A four-point ball bearing carries the dial table on an overload clutch, and this washer is the upper half of its inner race, closing the row after the balls are in. It sits on the hub's flat seat, round a 177.96 mm neck; 36 balls of 10 mm run on a 244 mm circle with their centres level with that seat, touch at 45 degrees, and under 12 kN of side load and 350 N m of tilt press with up to 1.9 kN on the worst ball and lift the washer with about 9 kN in all. Six M10 cap screws on 210 mm must pass down through it, heads included; the hub between them can be tapped 15 mm deep; a flange with a 247 mm bore turns outside; and a ring slides down to 13 mm above the seat, with a skirt of 243 mm bore that reaches round the washer to 8.5 mm above the seat. We need 200 a year, running in grease.

With no threads of its own, the washer can be hardened through, so I take 100Cr6, turned from a ring, drilled, hardened and ground. The seat is ground last, to suit each bearing, because its height sets the play.

The bore is 178 mm, which centres the race on the neck within 0.04 mm. The outside is 241 mm, leaving 3 mm to the flange for a ball cage and 1 mm to the sliding ring's skirt. At 12.5 mm thick it stays 0.5 mm under the sliding ring.

Six 17.5 mm holes let the M10 heads through. Midway between them, six M8 screws hold the washer down, their heads sunk 8.5 mm so that nothing stands proud. That leaves 4 mm under each head. Even if only three screws shared the 9 kN, each would hold down 3 kN. The balls lift some 13 mm outside the screws, so the washer pries on its inner edge, 15 mm inside them, and brings this to 5.7 kN. That is still well within an M8, which even in class 8.8 is tightened to about 17 kN.

The model, in build123d:

```python
"""Thrust washer, drawn where it sits in the clutch: z = 0 is the hub's underside, and the seat is at MAIN_Z, 27 mm up."""

import math
from build123d import *

EDGE = 1
BREAK = 0.5
OSCULATION = 0.52  # race radius over ball diameter
NECK_D = 178
BOLT_CIRCLE = 210
BOLTS = 6
BOLT_CBORE = 17.5
FLANGE_T = 20
TABLE_Z = 37
MAIN_CIRCLE = 244
MAIN_BALL = 10
MAIN_Z = TABLE_Z - FLANGE_T / 2
WASHER_D = MAIN_CIRCLE - 3
WASHER_TOP = 39.5
SCREW_ANGLE = 30
SCREW_HOLE, SCREW_CBORE, SCREW_CBORE_H = 9, 15, 8.5
BOLT_PLACES = PolarLocations(BOLT_CIRCLE / 2, BOLTS).locations
SCREW_PLACES = PolarLocations(BOLT_CIRCLE / 2, BOLTS, SCREW_ANGLE).locations


def at(z, places):
    return [Pos(Z=z) * place for place in places]


def band(inner_d, outer_d, low, high, mode=Mode.ADD):
    """A plain ring in a half section: x is the radius, y the height."""
    with BuildSketch(mode=Mode.PRIVATE) as ring:
        with Locations((inner_d / 2, low)):
            Rectangle((outer_d - inner_d) / 2, high - low, align=Align.MIN)
    add(ring.sketch, mode=mode)


def corners(*spots):
    """The corners of a half section at (diameter, height)."""
    return [vertices().sort_by_distance((d / 2, z))[0] for d, z in spots]


def hole_edges(d, z):
    """The round edges of diameter d at the height z."""
    return edges().filter_by(GeomType.CIRCLE).filter_by(lambda e: math.isclose(e.radius, d / 2) and math.isclose(e.arc_center.Z, z))


def race(circle, z, ball, contacts):
    """A ball groove of one arc for each direction in which the ball bears."""
    with BuildSketch(mode=Mode.PRIVATE) as groove:
        for k, angle in enumerate(contacts):
            with Locations(Pos(circle / 2, z) * Rot(Z=angle) * Pos((0.5 - OSCULATION) * ball, 0)):
                Circle(OSCULATION * ball, mode=Mode.INTERSECT if k else Mode.ADD)
    return groove.sketch


MAIN_RACE = race(MAIN_CIRCLE, MAIN_Z, MAIN_BALL, (45, 135, 225, 315))


def washer_section():
    with BuildSketch() as section:
        band(NECK_D, WASHER_D, MAIN_Z, WASHER_TOP)
        add(MAIN_RACE, mode=Mode.SUBTRACT)
        chamfer(corners((NECK_D, MAIN_Z), (NECK_D, WASHER_TOP), (WASHER_D, WASHER_TOP)), EDGE)
    return section.sketch


with BuildPart() as washer:
    revolve(Plane.XZ * washer_section(), Axis.Z)
    with Locations(at(WASHER_TOP, BOLT_PLACES)):
        Hole(BOLT_CBORE / 2)
    with Locations(at(WASHER_TOP, SCREW_PLACES)):
        CounterBoreHole(SCREW_HOLE / 2, SCREW_CBORE / 2, SCREW_CBORE_H)
    fillet(hole_edges(SCREW_CBORE, WASHER_TOP - SCREW_CBORE_H), BREAK)

result = washer.part
```
